In a small geared drive, two parallel 2 mm steel shafts each carry one acetal gear. Something has to keep each gear in its place along the shaft.

Measured from the middle of the housing, on both shafts:
- the housing's inner faces are at 10.2 left and 10.2 right;
- the gear is 5 long, and its right face belongs at 1.0 left;
- a 4 mm long piece fills the gap on the gear's left; this part fills the gap on its right;
- total end play of the row: 0.4.

One gear turns on its shaft at about 1,000 rpm and rubs on this part's end, unoiled. The side force is slight. On that shaft the housing's floor also has a notch 4.1 wide that drops over the part, and the part must keep the floor from sliding along.

Make 2,000 a year, two for each drive.

A plain sleeve is enough: 11 long, 4 outside, with a 2.1 mm bore.

From the right inner face to the gear is 10.2 + 1.0 = 11.2 mm, so 11 leaves 0.2. The whole row is 11 + 5 + 4 = 20 in 20.4, which is the end play asked for.

The outside diameter comes from the floor's notch. At 4 mm in 4.1 the notch has only 0.05 of play each way, and the sleeve's end face is still wide enough for the gear to run against. The bore is 0.1 over the shaft, so the sleeve slides on and can turn with the gear or stand still.

Acetal runs dry against steel with little friction, and it turns cleanly. Against a gear of the same plastic it wears sooner, but the side force is slight. Extruded rod sold as 4 mm can be more than 0.1 over size and would jam in the notch, so the outside is turned to 4. The sleeve is turned, drilled and parted off rod in one chucking, with no second operation.

CAD program (FreeCAD, mm):

```python
"""Long spacer. The origin is on its axis at the gear's end, not in the middle of the housing; z runs to the right, away from the gear."""

import FreeCAD as App
import Part
from FreeCAD import Vector

SHAFT_HOLE = 2.1
SPACER_D = 4
LONG_SPACER_L = 11
length = LONG_SPACER_L

spacer = Part.makeCylinder(SPACER_D / 2, length)
hole = Part.makeCylinder(SHAFT_HOLE / 2, length + 2, Vector(0, 0, -1))
spacer = spacer.cut(hole)

result = spacer
Part.show(result)
```
